- Keeps a robot's cable bundle off the fast hollow shaft of its base gear.
- Datum: a downward shoulder in the column's web. Above it is a 44 mm bore, 7 mm long; below it a 74 mm bore.
- The gear's rear face closes the 74 mm bore 3.2 mm below the shoulder, leaving a 40 mm hole.
- The hollow shaft and its pulley, 29 mm bore, run from 3.5 to 75 mm below the shoulder at up to 4,500 rpm. Screw heads on the pulley reach to 78 mm.
- The bundle of loose cables and hoses is about 23 mm across. It twists by 170° either way inside the sleeve, which turns with the column.
- Greased gear nearby, dry air, no load but the cables' rubbing.
- 1,500 a year.

Between a 23 mm bundle and a 29 mm spinning bore there are 3 mm a side. I give 0.5 to the cables, 1.5 to the wall and 1 to running clearance: a tube of 27 by 24 mm. Acetal, turned from bar, is slippery for the cables and does no harm if it ever touches the shaft.

The tube ends 82 mm below the shoulder, 4 mm past the last screw heads, so the cables stay clear of the spinning shaft and pulley.

No fastener is needed. A 48 mm collar, 3 mm thick, lies in the 3.2 mm between shoulder and gear, and the gear shuts it in. The collar also keeps the tube straight: 0.2 mm of play over 48 mm lets it lean about 0.3 mm at the pulley, well inside the 1 mm. A short spigot in the 44 mm bore centres it, and is opened to 40 mm so that the cables enter freely.

The part in FreeCAD (millimetres):

```python
"""A1 cable sleeve. z = 0 is the column's shoulder, and z points down, so the part is drawn upside down."""

import FreeCAD as App
import Part
from FreeCAD import Vector

EDGE = 0.4
PLAY = 0.04
A1_SLEEVE_D = 44

# steps (diameter, up to z)
start = -7
outside = [(A1_SLEEVE_D - 2 * PLAY, 0), (48, 3), (27, 82)]  # the gear shuts its collar in
inside = [(40, 0), (24, 82)]  # it clears the hollow shaft however it tilts


def spun(points):
    """A solid of revolution about z through points (r, z)."""
    corners = [Vector(r, 0, z) for r, z in points]
    profile = Part.Face(Part.makePolygon(corners + corners[:1]))
    return profile.revolve(Vector(0, 0, 0), Vector(0, 0, 1), 360)


def stepped(start, steps, way):
    """Points (r, z) along stepped diameters with their edges chamfered; way is 1 outside and -1 in a bore."""
    points, z0 = [], start
    for i, (d, z1) in enumerate(steps):
        r = d / 2
        before = i == 0 or way * (d - steps[i - 1][0]) > 2 * EDGE
        after = i == len(steps) - 1 or way * (d - steps[i + 1][0]) > 2 * EDGE
        points += [(r - way * EDGE, z0), (r, z0 + EDGE)] if before else [(r, z0)]
        points += [(r, z1 - EDGE), (r - way * EDGE, z1)] if after else [(r, z1)]
        z0 = z1
    return points


bore = stepped(start, inside, -1)

result = spun(stepped(start, outside, 1) + bore[::-1])
Part.show(result)
```
